This block carries the 17 mm journal of a vertical feed screw, turned slowly by hand, and takes its thrust from two ball thrust bearings, 30 mm across, one on each side. It sits in a horizontal slot 22.05 mm wide and 4 mm deep, cut across two iron pads 27 mm wide that stand 30 mm to either side of the screw's axis, each tapped M8, 14 mm deep, in the middle of the slot's floor; the slot's floor lies 16 mm in front of that axis. Room ends 21 mm behind the axis and 45 mm to each side, oil reaches it down the screw, and forcing the wheel against a clamped slide loads it with 12 kN either way along the screw; 60 are needed yearly.

The 12 kN decides how the block is held. Its upper or lower edge bears in the slot over 25.5 mm of each pad: 12,000 / (2 x 25.5 x 4) = 59 N/mm². The two M8 screws are thus spared the shear and only stop the block from tipping, with about 12 kN x 14 mm / 11 mm / 2 = 7.6 kN in each.

The block is 84 x 32 x 22 mm, which leaves 5 mm behind it and 3 mm at each end. The two 84 x 32 mm faces, 22 mm apart, carry the thrust bearings, with a 17.05 mm bore between them.

Cast iron makes a good bearing for a slow, oiled steel journal without a bush. It is milled from bar, and the bore is made in the same job as the thrust faces. The screws enter from the back, 30 mm from the axis, and their heads are sunk clear of the bearings.

The part in CadQuery (millimetres):

```python
"""Screw block. The feed screw's bearing, between two thrust bearings."""

import cadquery as cq

CLEARANCE = {3: 3.4, 5: 5.5, 6: 6.6, 8: 9, 12: 13.5}
COUNTERBORE = {5: (10, 5.5), 6: (11, 6.5), 8: (15, 9), 12: (20, 13)}
RUNNING = 0.05  # added to the bore, so that the shaft turns in it
FEED_SHAFT_D = 17
BLOCK_SIZE = (84, 32, 22)
BLOCK_SCREWS = (-30, 30)


block = (
    cq.Workplane("XY")
    .box(*BLOCK_SIZE)
    .faces(">Z")
    .workplane(origin=(0, 0, 0))
    .hole(FEED_SHAFT_D + RUNNING)
    .faces(">Y")
    .workplane(origin=(0, 0, 0))
    .pushPoints([(x, 0) for x in BLOCK_SCREWS])
    .cboreHole(CLEARANCE[8], *COUNTERBORE[8])
)

result = block
```
